This is the bone of a small robot's forearm, on which the robot lands and pushes itself up. Lengths run from the elbow axis. The drive's bracket offers a flat face with M2.5 screws at 8 and 22 mm, ±6 mm across, each reaching 4.5 mm past the face; at 120 mm a hand bracket is held by two M2.5 screws along the arm, ±5 mm across and 5 mm behind that face. The hand's contact is at 133 mm and may take 108 N square to the face in a fall. A coloured foam sleeve wraps the arm from 42 to 119 mm. We need eight a year.

Screws enter from the face and from the end, so the piece needs depth for thread in both directions. A solid bar gives that where folded sheet would need nuts. It is milled from 6061-T6 flat bar and anodised, 22 mm wide, 10 mm deep and 118 mm long.

The hand bracket's screws lie in the middle of the 10 mm depth, in blind threads 6 mm deep. The four bracket threads go right through.

Two slots, 39 by 16 mm, take weight out of the middle and leave rails 3 mm wide. The first slot reaches its full width 35.5 mm from the elbow, where the fall load gives 108 x 97.5 = 10,500 N mm. The rails, less their chamfers, offer about 88 mm³, so the stress is about 120 MPa, under half of yield.

The long edges are chamfered by 1.2 mm, which spares the foam wrapped round them.

CAD program (CadQuery, mm):

```python
"""Forearm bar. x runs from the elbow axis to the tip; the face on the drive's bracket lies at z = -5."""

import cadquery as cq

PITCH = {2: 0.4, 2.5: 0.45, 3: 0.5, 4: 0.7, 6: 1}
FOREARM_WIDE, FOREARM_DEEP, FOREARM_FROM, FOREARM_TO, FOREARM_EDGE = 22, 10, 2, 120, 1.2
FOREARM_BOLTS = [(x, y) for x in (8, 22) for y in (-6, 6)]
FOREARM_SLOTS, FOREARM_SLOT = (47, 90), (39, 16)
CLEVIS_BOLT = 5
TAPPED = 6
TAP_RUN = 1.5
BREAK = 0.3  # chamfer at the mouths of threads
M = 2.5

top = cq.Workplane("XY", origin=(0, 0, FOREARM_DEEP / 2))
tip = cq.Workplane("YZ", origin=(FOREARM_TO, 0, 0))
clevis_bolts = [(-CLEVIS_BOLT, 0), (CLEVIS_BOLT, 0)]

bar = (
    cq.Workplane("XY", origin=((FOREARM_FROM + FOREARM_TO) / 2, 0, 0))
    .box(FOREARM_TO - FOREARM_FROM, FOREARM_WIDE, FOREARM_DEEP)
    .edges("|Z and <X")
    .fillet(3)
    .faces("|Z")
    .edges()
    .chamfer(FOREARM_EDGE)
)

bar = (
    bar.copyWorkplane(top)
    .pushPoints([(x, 0) for x in FOREARM_SLOTS])
    .slot2D(*FOREARM_SLOT)
    .cutThruAll()
)

bar = (
    bar.copyWorkplane(top)
    .pushPoints(FOREARM_BOLTS)
    .hole(M)
    .faces("|Z")
    .edges(cq.selectors.RadiusNthSelector(0))
    .chamfer(BREAK)
)

# blind tapped holes in the tip
bar = bar.copyWorkplane(tip).pushPoints(clevis_bolts).hole(M, TAPPED)
bar = bar.copyWorkplane(tip).pushPoints(clevis_bolts).hole(M - PITCH[M], TAPPED + TAP_RUN)
bar = bar.faces(">X").edges("%CIRCLE").chamfer(BREAK)

result = bar
```
